The side covers of a moving platform have 3 mm aluminium skirts. Their four ends would rattle, so each is tied by one countersunk M4 x 8 screw to the aluminium panel at that end. You design the piece between screw and panel. One form should serve all four corners, 240 a year.

Datum: the screw's axis, where it leaves the skirt's inner face.
- Rear corners: the panel's lower edge is a level sheet, 16 below the axis. It begins 15 behind the axis and stays flat to 35 behind.
- Front corners: the panel is upright, 15 in front of the axis.

Both panels end within 0.5 of the skirt's inner face. The screw goes in from outside, after the cover is on. A corner's share of the cover is about 1 kg, and the platform stops with up to 23 m/s².

One rectangle fits both places if its threaded hole is off centre. It is 50 x 28 and 6 thick, with the hole 15 from one end and 16 from the lower edge. At the rear it stands on the panel with the last 20 of that edge; at the front its short end meets the upright panel. The hole goes right through, so the screw can enter from either face, left or right.

The corner pulls with only 1 kg x 23 m/s² = 23 N, so the thread sets the thickness: the screw leaves 5 mm beyond the skirt, and 6 mm of metal takes all of it.

It is laser-cut from 5052, like the panels, and welded to them. The M4 is tapped afterwards, spotted through the skirt's own hole, which takes up the error of welding and rolling.

The model, in CadQuery:

```python
"""Skirt tab."""

import cadquery as cq

COVER_T = 3
COVER_FLOOR = 25
COVER_TO = 2295
UNDERCUT_R = 170
SKIRT_TAB, SKIRT_TAB_X, SKIRT_TAB_Z = (50, 28, 6), 2090, 44  # a screw ties each skirt's corner to the rear panel's lower edge


def make_skirt_tab():
    """About the middle of its tapped hole, 3 inside the skirt's inner face, with x to the rear and y up; it stands on the rear panel's lower edge, or with its short end on the front panel."""
    return (
        cq.Workplane("XY")
        .moveTo(COVER_TO - UNDERCUT_R - SKIRT_TAB_X - SKIRT_TAB[0], COVER_FLOOR + COVER_T - SKIRT_TAB_Z)
        .box(*SKIRT_TAB, centered=(False, False, True))
        .faces(">Z")
        .workplane(origin=(0, 0, 0))
        .hole(4)
    )


result = make_skirt_tab()
```
